We need the plate that joins a robot's column to the customer's pedestal. The datum is the column's axis and the pedestal's top.

Below, the pedestal is 130 mm square, with four M8 threads on a 90 mm square. Above stands the column's foot, a flange of 84 mm. A spigot of 41.7 mm reaches 3 mm below the flange's face. Six M5 screws come down through the foot on a 70 mm circle, the first on the x axis, and reach 5 mm below that face. Two 5 mm dowels on the same circle, on the y axis, stand 6 mm up into the foot. Their places must be true within a zone of 0.05 mm.

If its hand jams, the robot tilts the plate with up to 65 N m or twists it with up to 75 N m. It stands in a dry room. 50 a year.

The plate has to pass 75 N m of twist or 65 N m of tilt from a 70 mm circle to bolts on a 90 mm square. I cut it by laser from 6 mm aluminium 6061-T6, then drill, tap and ream it.

The outline is a ring of 84 mm under the foot, with a 22 mm wide ear for each bolt and 12 mm fillets between them. It measures 112 mm across, inside the pedestal's edge. When the column tilts over a corner, a bolt holds 65 / 0.127 = 512 N. At the foot's edge, 21.6 mm away, this gives about 84 MPa in the ear.

The dowels take the twist: 75 / 0.07 = 1.07 kN each, or 39 MPa on the 5 x 5.5 mm that bear in the plate. They are pressed in with 0.02 mm. The 42 mm bore takes the spigot with 0.3 mm of play, and six millimetres give the M5 screws 5 mm of thread. The bolt holes are 9 mm.

The part in CadQuery (millimetres):

```python
"""Base plate."""

import math
import cadquery as cq

CLEAR = {1.6: 1.8, 2: 2.4, 2.5: 2.9, 3: 3.4, 4: 4.5, 5: 5.5, 8: 9}
PRESS = 0.02
BASE_EAR, BASE_THICK, BASE_BOLTS = 22, 6, 90  # a ring under the foot, with an ear of this width for each bolt
FOOT_D = 84
FOOT_CIRCLE = 70
FOOT_SCREW = 5
FOOT_DOWEL = (5, 12)
COLUMN_D = 42


def polar(radius, angle):
    return radius * math.cos(math.radians(angle)), radius * math.sin(math.radians(angle))


def circle_of(diameter, count, start=0):
    """Evenly spaced points on a bolt circle."""
    return [polar(diameter / 2, start + 360 * k / count) for k in range(count)]


def is_ear_root(edge):
    """Upright edges where the ears meet the ring."""
    c = edge.Center()
    return math.hypot(c.x, c.y) < FOOT_D / 2 + 1 and min(abs(c.x), abs(c.y)) > 1


FOOT_SCREWS, FOOT_DOWELS = circle_of(FOOT_CIRCLE, 6), circle_of(FOOT_CIRCLE, 2, 90)

part = cq.Workplane("XY").circle(FOOT_D / 2).extrude(BASE_THICK)
for turn in (45, -45):
    ears = (
        cq.Workplane("XY")
        .slot2D(math.hypot(BASE_BOLTS, BASE_BOLTS) + BASE_EAR, BASE_EAR, turn)
        .extrude(BASE_THICK)
    )
    part = part.union(ears)
part = part.edges("|Z").filter(is_ear_root).fillet(12)

result = (
    part.faces(">Z").workplane(origin=(0, 0, 0))
    .rarray(BASE_BOLTS, BASE_BOLTS, 2, 2).hole(CLEAR[8])
    .faces(">Z").workplane(origin=(0, 0, 0))
    .hole(COLUMN_D)
    .faces(">Z").workplane(origin=(0, 0, 0))
    .pushPoints(FOOT_SCREWS).hole(FOOT_SCREW)
    .faces(">Z").workplane(origin=(0, 0, 0))
    .pushPoints(FOOT_DOWELS).hole(FOOT_DOWEL[0] - PRESS)
)
```
